Two folding propeller blades turn on pins that a hub holds at the bottom. We need the piece that holds the pins' upper ends, ties them together and limits the fold to 95 degrees either way.

Datum: this part's underside, centred on the shaft.
- Pins at x ±31: sleeves of 5.97 mm, standing 1.5 mm above the datum, with M4 button-head screws through them that clamp the stack
- Hub face 7.15 mm below the datum
- Each blade root between them is 6.3 mm thick and 19 mm wide. It ends 9.3 mm behind its pin, and its straight neck runs 10 mm out
- On each root, round its pin, lies a friction washer 14 mm wide and 0.5 thick; a spring below the root presses it against our underside with 120 N
- Load: 800 N outward at each pin, at full speed

Spray and washing; light weight matters, as it spins at 5,495 rpm. 2,000 a year.

In effect this is a tie bar with stops. Two seats, 6 mm wide and 1.5 deep, take the sleeves' ends, and 2 mm of metal stays under the screw heads.

The pulls of 800 N meet in the waist. It is 7.8 mm wide and 3.5 thick, with a 4 mm slot along it, so 13 mm² remains: about 60 MPa in plain tension, far below what 7075 bears. That margin also allows two openings right through the plate, and toward the pins the edges thin to a 1.5 mm flange.

Four posts hang down, from x 16.4 to 20.8 and y 5.2 to 7.9 on each side. An open blade's heel passes them; a folding one brings its wide neck round against a post. They are 6.9 mm long and end 0.25 mm above the hub, so the screws clamp the sleeves and never the posts. Posts and outline are milled from one side, the top in soft jaws; then it is tumbled and anodised.

The model, in build123d:

```python
"""Hub plate."""

from build123d import *

CLEARANCE = {2: 2.4, 2.5: 2.9, 3: 3.4, 4: 4.3}
HINGE_R = 31
ROOT_T = 6.3
WASHER_T = 0.5
SLEEVE_SEAT_D = 6
SLEEVE_SEAT = 1.5
ROOT_GAP = 0.35
PLATE_T, PLATE_FLANGE_T, PLATE_SLOT = 3.5, 1.5, (22.6, 4)
PLATE_FLANGE = [(11.5, 3.9), (16, 7.9), (34, 7.9), (38.5, 5.5)]
PLATE_CREST = [(11.5, 3.9), (16, 7.9), (20.5, 7.9), (36, 3.9)]
PLATE_POCKET, PLATE_POCKET_CORNER, PLATE_CHAMFER = [(13.8, 2.4), (16.8, 4.9), (20.3, 4.9), (25.5, 3.5)], 2, 0.4
POST_X, POST_Y, POST_PLAY = (16.4, 20.8), (5.2, 7.9), 0.25
JAW = ROOT_GAP + ROOT_T + WASHER_T


def both_sides(half):
    """A closed outline from the points of its right half."""
    return [*half, *((-a, b) for a, b in reversed(half))]


def four_quarters(quarter):
    """A closed outline from the points of its first quarter."""
    return both_sides([*quarter, *((a, -b) for a, b in reversed(quarter))])


def outline(points, plane=Plane.XY, radius=0):
    """A flat face through the points, its corners rounded."""
    if sum(a[0] * b[1] - a[1] * b[0] for a, b in zip(points, [*points[1:], points[0]])) < 0:
        points = points[::-1]
    with BuildSketch(plane) as face:
        with BuildLine():
            Polyline(points, close=True)
        make_face()
        if radius:
            fillet(face.vertices(), radius)
    return face.sketch


HINGES = [(HINGE_R, 0), (-HINGE_R, 0)]
HUB_CORNER = 2.7


def flange_outline(quarter):
    return outline(four_quarters(quarter), radius=HUB_CORNER)


def plate_posts():
    with BuildSketch() as posts:
        with GridLocations(sum(POST_X), sum(POST_Y), 2, 2):
            RectangleRounded(POST_X[1] - POST_X[0], POST_Y[1] - POST_Y[0], 0.8)
    return posts.sketch


def plate_pockets():
    """They follow the crest's outline."""
    with BuildSketch() as pockets:
        with PolarLocations(0, 2):
            add(outline([*PLATE_POCKET, *((x, -y) for x, y in reversed(PLATE_POCKET))], radius=PLATE_POCKET_CORNER))
    return pockets.sketch


with BuildPart() as plate:
    extrude(flange_outline(PLATE_FLANGE), PLATE_FLANGE_T)
    extrude(flange_outline(PLATE_CREST), PLATE_T)
    extrude(plate_posts(), POST_PLAY - JAW)
    extrude(plate_pockets(), PLATE_T, mode=Mode.SUBTRACT)
    with BuildSketch():
        SlotOverall(*PLATE_SLOT)
    extrude(amount=PLATE_T, mode=Mode.SUBTRACT)
    chamfer(plate.edges().group_by(Axis.Z)[-1], PLATE_CHAMFER)
    with Locations(Plane.XY.rotated((180, 0, 0))), Locations(*HINGES):
        CounterBoreHole(CLEARANCE[4] / 2, SLEEVE_SEAT_D / 2, SLEEVE_SEAT, PLATE_T)

result = plate.part
```
